When the crane lets go, the lifting sling falls slack over two upward-facing propeller ducts. We want a guard on each inlet, two a year, that keeps the rope out and lets the water in.

The rope is 14 mm wire rope without free ends. One leg weighs about 1.6 kg and may come to rest anywhere on the guard.

The duct's rounded inlet lip is 342 mm across outside and about 314 mm inside, and its crest lies on a 328 mm circle. Four M5 threads stand on that circle, 90° apart. A 76 mm housing passes through the middle. The guard is already on the duct when both slide over that housing's 96 mm collar. Sea water, to 200 m.

The guard only has to stop a bight of stiff rope, so the openings can be wide. I cut it in one piece from 4 mm 5052 plate and paint it. No bars have to be bent or welded.

Two rings and eight spokes, all 4 mm wide, leave gaps 50 mm across and up to 117 mm long. To get through even the long way, 14 mm wire rope would have to fold to a radius of about 50 mm, far tighter than it does under its own weight. The bars cover only about a tenth of the water's way.

The inner ring has a 100 mm bore, so it passes the 96 mm collar with 2 mm to spare on each side. The rim runs from 316 to 340 mm, which keeps it on the lip and out of the throat, and holds the four 5.5 mm screw holes.

If a single spoke carried a whole rope leg as a cantilever, it would see 16 N x 104 mm / 10.7 mm³ = 156 MPa, still below the plate's yield of about 190.

The part in FreeCAD (millimetres):

```python
"""Grille. It keeps the slack bridle out of a heave thruster"""

import math
import FreeCAD as App
import Part
from FreeCAD import Vector

UP, DOWN = Vector(0, 0, 1), Vector(0, 0, -1)
M5_CLEAR = 5.5
GRILLE_T, GRILLE_BAR, GRILLE_RINGS, GRILLE_RIM, GRILLE_SPOKES, GRILLE_PCD = 4, 4, (100, 208), (316, 340), 8, 328


def cutter(at, along, d, depth):
    """The room of a hole."""
    return Part.makeCylinder(d / 2, depth + 1, at - along * 0.5, along)


def polar(r, degrees, z=0):
    return Vector(r * math.cos(math.radians(degrees)), r * math.sin(math.radians(degrees)), z)


def circle_of(d, count, z=0, first=0):
    return [polar(d / 2, first + 360 * k / count, z) for k in range(count)]


GRILLE_HOLES = [cutter(p, DOWN, M5_CLEAR, GRILLE_T) for p in circle_of(GRILLE_PCD, 4, GRILLE_T, 45)]

inner, outer = GRILLE_RINGS[0] / 2 + 1, GRILLE_RIM[0] / 2 + 1
rings = []
for bore, outside in (GRILLE_RIM, *[(d, d + 2 * GRILLE_BAR) for d in reversed(GRILLE_RINGS)]):
    disc = Part.makeCylinder(outside / 2, GRILLE_T)
    rings.append(disc.cut(Part.makeCylinder(bore / 2, GRILLE_T + 2, Vector(0, 0, -1))))

spoke = Part.makeBox(outer - inner, GRILLE_BAR, GRILLE_T, Vector(inner, -GRILLE_BAR / 2, 0))
spokes = [spoke.rotated(Vector(0, 0, 0), UP, 360 * k / GRILLE_SPOKES) for k in range(GRILLE_SPOKES)]

grille = rings[0].multiFuse(rings[1:] + spokes).removeSplitter()
grille = grille.cut(GRILLE_HOLES)

result = grille
Part.show(result)
```
